A robot's rolling foot stands on two bought inline skates under a flat bridge plate. This piece goes between one skate and the bridge.

1. The skate's top rail is flat, 38 mm wide and 99 mm above the floor, with two M5 threads 70 mm apart on its centreline. The rail is 3 mm thick, and nothing stands out past its sides for 14 mm down.
2. The bridge's underside is 102 mm above the floor. It is 120 mm long in the skate's direction, and M5 countersunk screws come down through it into the skate.
3. The piece must stay square on the rail, with its holes on the rail's centreline, while skate and bridge are put together.
4. In a sideways push one skate may take the whole 1,090 N.
5. Dry indoor floors; two a year.

The 3 mm between rail and bridge sets the web. The weight squeezes it: 1,090 N over 38 by 100 mm is about 0.3 MPa, so strength decides nothing.

What matters is that the piece stays put during assembly. I take 50 by 8 mm flat bar, mill its edges to 44 mm wide, and mill a channel 38.2 mm wide and 5 mm deep along it. The two 2.9 mm lips hang over the rail's sides with 0.1 mm of play each, so the adapter can't slip off sideways or turn on the rail. They also widen the seat under the bridge from 38 to 44 mm.

Two 5.5 mm holes, 70 mm apart, pass the M5 screws. At 100 mm long the piece covers both screws with 15 mm to spare at each end and stays within the bridge. It is 6061, sawn to length, with two edges and one channel to mill.

The part in OpenSCAD (millimetres):

```openscad
// Skate adapter. z = 0 is its top face, on the bridge's underside 102 mm above the floor; y runs along the skate.

$fn = 96;

clear_5 = 5.5;
adapter = [44, 100, 8];
adapter_web = 3;
adapter_holes = 70;
skate_w = 38;
skate_play = 0.2;
eps = 0.01;

// Box centred in x and y, with its top face at z = 0.
module box_high(size) {
    translate([-size.x / 2, -size.y / 2, -size.z])
        cube(size);
}

difference() {
    box_high(adapter);
    translate([0, 0, -adapter_web])
        box_high([skate_w + skate_play, adapter.y + 2 * eps, adapter.z]);
    for (y = [-1, 1] * adapter_holes / 2)
        translate([0, y, -adapter_web - eps])
            cylinder(d = clear_5, h = adapter_web + 2 * eps);
}
```
